Each finger of a robot hand hangs from the palm frame on one of these, 4,000 a year. Take the knuckle's pivot as origin, x toward the fingertip and z toward the gripping side. The frame's underside lies at z = 1.5. It has a pocket 1 mm deep, 5.5 mm along x by 13.7 mm across, with 2 mm corners, centred at x = -17.5, and M2.5 threads there at y = ±4.4. The finger's lug is 7.9 mm wide and turns from -10° to 75° on a 3 mm dowel, in two flanged bushes with 4.5 mm seats, 2.5 mm long, and 0.5 mm flanges. A 2.5 mm thick link hinges on a 2.5 mm dowel at x = -1.8, z = 4.45, and pulls or pushes with up to 260 N. The finger's servo thrusts with up to 150 N along x. At -10.3° a shoulder on the finger, 4.6 mm from the pivot, must meet a stop. The palm's opening is 14.8 mm wide. The frame ends 8.5 to 12.5 mm behind the pivot, depending on the finger. The edge of the palm's front shell closes the opening at z = 1.5; it comes nearest at the little finger, which is splayed outward by 5°, and ends 5.7 mm behind that pivot.

A fork has to hold two pins 4.8 mm apart and pass 150 N into the frame. I mill it from 7075-T6: both pin seats run straight across, so the profile is cut from the flanks and the fork is sawn. It is 14 mm wide, with 9 mm between the cheeks. That leaves 2.5 mm in each cheek for a bush, and 1.15 mm of wall round its seat.

The foot is 3 mm thick, with a key 5.4 x 13.6 mm and 0.9 mm high. The key has about 0.06 mm of play a side, while the screws have 0.1 mm in their 2.7 mm holes, so it takes the thrust before they do. On its straight flank of 9.6 x 0.9 mm, 150 N makes 17 MPa. Below the pivot the cheeks end in a face at -10.3°, on which the finger's shoulder lands flat when the open finger is pushed back.

The fillet between the foot and the link's boss dips 0.6 mm below the foot's top, down a slope that starts at x = -8. The little finger needs this, because its splay sets the fillet's outer end 0.6 mm further back. Level with the foot's top, the fillet would run 0.3 mm into the edge of the palm's front shell there; the dip leaves 0.2 mm of air. The slope and the fillet are part of the profile, so the same cutter makes them from the flank.

The model, in build123d:

```python
"""Knuckle bracket. Screwed under the frame; the key on its foot locates it and takes the servo's thrust."""

import cmath
import math
from build123d import *

PIN_D = 2.5
BUSH_SEAT = 4.5
PRESS = 0.02
LEAD_IN = 0.3
PIN_SEAT = PIN_D - PRESS
M25_CLEAR = 2.7
SEAT_DEPTH = 1
KNUCKLE_Z = -1.5
KNUCKLE_STOP, KNUCKLE_SHOULDER = -10.3, 4.6  # the angle at which the finger's shoulder meets the cheeks, and its distance from the pivot
FIRST_ANCHOR = (4.8, 112)
FORK_HALF = 4.5
CORE_HALF = 7
CHEEK_R = 3.4
FILLET_DIP = 0.6  # below the foot's top, behind the link's boss: clears the edge of the front shell on the splayed little finger
FOOT_X, FOOT_T, FOOT_KEY, FOOT_SCREW_Y = -17.5, 3, 5.4, 4.4
BRACKET_WEB = [(-60, -9), (-11.5, -9), (-5, 1), (-5, 9), (-60, 9)]  # what the fork leaves


def polar(radius, angle):
    return cmath.rect(radius, math.radians(angle))


def spot(pin, along=0):
    """x and z of a pin given by radius and angle about a pivot at x = along."""
    return along + polar(*pin).real, polar(*pin).imag


FOOT_Z = -KNUCKLE_Z


def belt(circles):
    """The face inside a belt laid anticlockwise round corners (u, v) and circles (u, v, r); a negative r is a hollow."""
    circles = [(complex(*c[:2]), c[2] if len(c) > 2 else 0) for c in circles]
    runs = []
    for (a, ra), (b, rb) in zip(circles, circles[1:] + circles[:1]):
        out = cmath.rect(1, cmath.phase(b - a) - math.acos((ra - rb) / abs(b - a)))
        runs.append((a + ra * out, b + rb * out))
    edges = []
    for (a, b), (c, _) in zip(runs, runs[1:] + runs[:1]):
        a, b, c = (Vector(p.real, p.imag) for p in (a, b, c))
        edges.append(Edge.make_line(a, b))
        if (c - b).length > 1e-6:
            edges.append(Edge.make_tangent_arc(b, b - a, c))
    return Face(Wire(edges))


def oblong(u0, u1, v0, v1, r=0):
    return [(u0 + r, v0 + r, r), (u1 - r, v0 + r, r), (u1 - r, v1 - r, r), (u0 + r, v1 - r, r)]


def across(circles, half, mode=Mode.ADD):
    """Extrudes an outline in x and z to both sides."""
    return extrude(Plane.XZ * Pos(0, 0, -half) * belt(circles), 2 * half, dir=(0, -1, 0), mode=mode)


def upward(circles, z0, z1, mode=Mode.ADD):
    """Extrudes an outline in x and y."""
    return extrude(Pos(0, 0, z0) * belt(circles), z1 - z0, dir=(0, 0, 1), mode=mode)


def turned(profile, origin=(0, 0, 0), way=(0, 0, 1), mode=Mode.ADD):
    """Revolves a profile (diameter, distance along the way) about an axis."""
    plane = Plane(origin, z_dir=way)
    face = Face(Wire.make_polygon([plane.from_local_coords((d / 2, 0, h)) for d, h in profile]))
    return revolve(face, Axis(origin, way), mode=mode)


def bore(origin, way, d, start, end, lead=LEAD_IN):
    """A through hole with a lead-in at both mouths."""
    turned([(0, start), (d + 2 * lead, start), (d, start + lead), (d, end - lead), (d + 2 * lead, end), (0, end)], origin, way, Mode.SUBTRACT)


def cross_bore(at, d, half, lead=LEAD_IN):
    bore((at[0], 0, at[1]), (0, 1, 0), d, -half, half, lead)


def hole(origin, way, d, depth):
    turned([(0, 0), (d, 0), (d, depth), (0, depth)], origin, way, Mode.SUBTRACT)


def shoulder_stop(pivot, shoulder, heights, angle):
    """Where the shoulder of a segment lies at that angle: x and z of its edges in the piece that stops it."""
    return [(pivot + p.real, p.imag) for p in (complex(shoulder, z) * polar(1, angle) for z in heights)]


FOOT_OUTLINE = oblong(FOOT_X - FOOT_KEY / 2, FOOT_X + FOOT_KEY / 2, -CORE_HALF + 0.2, CORE_HALF - 0.2, 2)

heel, sole, anchor = FOOT_X - FOOT_KEY / 2 - 1.5, FOOT_Z - FOOT_T, spot(FIRST_ANCHOR)
stop = shoulder_stop(0, KNUCKLE_SHOULDER, (-4.3, -1.9), KNUCKLE_STOP)
with BuildPart() as bracket:
    across([(heel, FOOT_Z), (heel, sole), (FOOT_X + 3.5, sole - 3, -3), (-4, stop[0][1]), *stop, (0, 0, CHEEK_R), (*anchor, 2.5), (-6.1, FOOT_Z + 1.7 - FILLET_DIP, -1.7), (-8, FOOT_Z)], CORE_HALF)
    upward(FOOT_OUTLINE, FOOT_Z, FOOT_Z + SEAT_DEPTH - 0.1)
    across([*BRACKET_WEB[3:0:-1], (9, -9), (9, 9)], FORK_HALF, Mode.SUBTRACT)
    cross_bore((0, 0), BUSH_SEAT, CORE_HALF)
    cross_bore(anchor, PIN_SEAT, CORE_HALF)
    for side in (-1, 1):
        hole((FOOT_X, side * FOOT_SCREW_Y, sole), (0, 0, 1), M25_CLEAR, FOOT_T + SEAT_DEPTH)

result = bracket.part
```
